Please design the frame's half of the hip joint for a standing dinosaur figure. The legs are made apart and fitted late, from outside, when the trunk already has its foam on.

Datum is the hip's crosswise axis. The frame ends there in a 50 mm square steel tube, centred on the axis; its length can follow your part. The leg brings a flat plate 120 mm long, 90 mm high and 8 mm thick, with four 13.5 mm holes at ±42 mm fore and aft and ±27 mm up and down. M12 × 25 bolts with 2.5 mm washers come in from the leg's side. A round opening of 176 mm in the foam gives access; you can't reach behind.

A visitor on the tail twists each hip about the axis with 720 N m. One per side makes 60 a year.

Nobody can reach behind the joint, so this half has to hold the threads itself. It is a 12 mm mild steel plate, laser-cut, with four holes tapped M12 on 84 × 54 mm. Twelve millimetres is one bolt diameter of thread. The bolts reach 25 − 2.5 − 8 = 14.5 mm in, so they fill it and stand 2.5 mm proud at the back. There they miss the square tube, whose side is 11 mm from the edge of each hole, and that strip also leaves room for the weld.

The bolts sit 50 mm from the axis, so 720 N m loads each with 720 / (4 × 0.05) = 3.6 kN of shear, about 43 MPa on an M12's thread section.

The outline matches the leg's plate at 120 × 90 mm. With 16 mm corners it passes the 176 mm opening easily.

The model, in CadQuery:

```python
"""Hip flange."""

import cadquery as cq

LEVER_T = 12
HIP_PLATE = (120, 90)
HIP_BOLTS = (84, 54)


result = (
    cq.Workplane("XY")
    .box(*HIP_PLATE, LEVER_T, centered=(True, True, False))
    .edges("|Z")
    .fillet(16)
    .faces(">Z")
    .workplane(origin=(0, 0, LEVER_T))
    .rarray(*HIP_BOLTS, 2, 2)
    .hole(12)
)
```
